- Turns the roof lid of a delivery robot: one motor in the middle, one lid arm near each end.
- Datum: the robot's centre line; positions along the shaft in mm, the same on both sides.
- Motor: hollow output for a 10 mm hexagon, from -19 to 19. Its clutch slips at 8 N m.
- Arms: 8 thick, hexagon hole 10.06, from 131.5 to 139.5. They must not slide inward.
- Plain bushes: bore 8, from 140 to 146, in the side frames. The frames go on last, over the shaft's ends.
- The shaft must stay put endwise, and everything on it must come apart again for repair.
- Motion: 80° and back at each delivery.
- Damp, -10 to 40 °C, no upkeep.
- 100 a year.

Motor and arms all have 10 mm hexagon holes, so hexagon bar carries the torque as it comes. It is sawn to 300 mm, and only the ends are turned. Round bar would need three keyed seats. Stainless 303 needs no coating, which would rub off in the bushes, and it turns well.

Each end has a 7.94 mm journal from 139.7 outward, with a 1.2 mm lead-in that finds the bush when the frame goes on. The hexagon's shoulder stands 0.3 mm from the bush. A groove at 146.5 takes a circlip outside it.

A second groove, 9 mm in diameter, lies just inside each arm for an E-clip, which stops the arm from sliding inward. It is the weakest place between motor and arm. If one arm jams and takes all 8 N m, the shear stress there is 16 x 8000 / (π x 9³) = 56 MPa, well within the steel's strength.

The part in FreeCAD (millimetres):

```python
"""Hinge shaft."""

import math
import FreeCAD as App
import Part
from FreeCAD import Vector

SIDES = (-1, 1)
SEAM = 0.5
FIT = 0.03
CIRCLIPS = {8: (7.6, 0.8, 11)}  # DIN 471: groove, thickness, free edge
E_CLIP = (9, 1.1, 18.5)  # DIN 6799: groove, thickness, outside
CLIP_PLAY = 0.1
PLATE_Y = 134
PLATE_T = 8
PLATE_OUT = PLATE_Y + PLATE_T
SHEET = 2
FRAME_OUT = PLATE_OUT + SHEET
HINGE_AF = 10
HINGE_PIN = 8
HINGE_HEX_Y = 139.7
HINGE_END = 150
HINGE_LEAD = 1.2
BUSH_FLANGE_T = 2
HINGE_CLIP_Y = FRAME_OUT + BUSH_FLANGE_T + SEAM
NECK_Y = 135.5
NECK_T = 8


def turned(points):
    """A round piece from the (r, z) line of its half section."""
    line = [Vector(r, 0, z) for r, z in points]
    face = Part.Face(Part.makePolygon(line + line[:1]))
    return face.revolve(Vector(0, 0, 0), Vector(0, 0, 1), 360)


def groove_at(d, face, way):
    """A circlip's groove beside the face that the clip holds: diameter, from, to."""
    return (CIRCLIPS[d][0], *sorted((face, face + way * (CIRCLIPS[d][1] + CLIP_PLAY))))


def grooves(steps):
    rings = []
    for d, start, end in steps:
        outside = Part.makeCylinder(d / 2 + 2, end - start, Vector(0, 0, start))
        rings.append(outside.cut(Part.makeCylinder(d / 2, end - start, Vector(0, 0, start))))
    return rings


HINGE_GROOVES = [groove_at(HINGE_PIN, side * HINGE_CLIP_Y, side) for side in SIDES]
NECK_CLIP_Y = NECK_Y - NECK_T / 2
NECK_GROOVES = [(E_CLIP[0], *sorted((side * NECK_CLIP_Y, side * (NECK_CLIP_Y - E_CLIP[1] - 0.2)))) for side in SIDES]

# Hexagon bar with a corner on +x
corner_r = HINGE_AF / 2 / math.cos(math.pi / 6)
corners = [
    Vector(corner_r * math.cos(k * math.pi / 3), corner_r * math.sin(k * math.pi / 3), -HINGE_END)
    for k in range(6)
]
shaft = Part.Face(Part.makePolygon(corners + corners[:1])).extrude(Vector(0, 0, 2 * HINGE_END))

# Turned pins at both ends, with a lead-in on every edge that stands out
pin_r = HINGE_PIN / 2 - FIT
hex_r = HINGE_AF / 2 + 1
upper = [
    (hex_r, HINGE_HEX_Y - HINGE_LEAD),
    (hex_r - HINGE_LEAD, HINGE_HEX_Y),
    (pin_r, HINGE_HEX_Y),
    (pin_r, HINGE_END - HINGE_LEAD),
    (pin_r - HINGE_LEAD, HINGE_END),
    (0, HINGE_END),
]
lower = [(r, -z) for r, z in reversed(upper)]
shaft = shaft.common(turned(lower + upper))

for ring in grooves(HINGE_GROOVES + NECK_GROOVES):
    shaft = shaft.cut(ring)

result = shaft
Part.show(result)
```
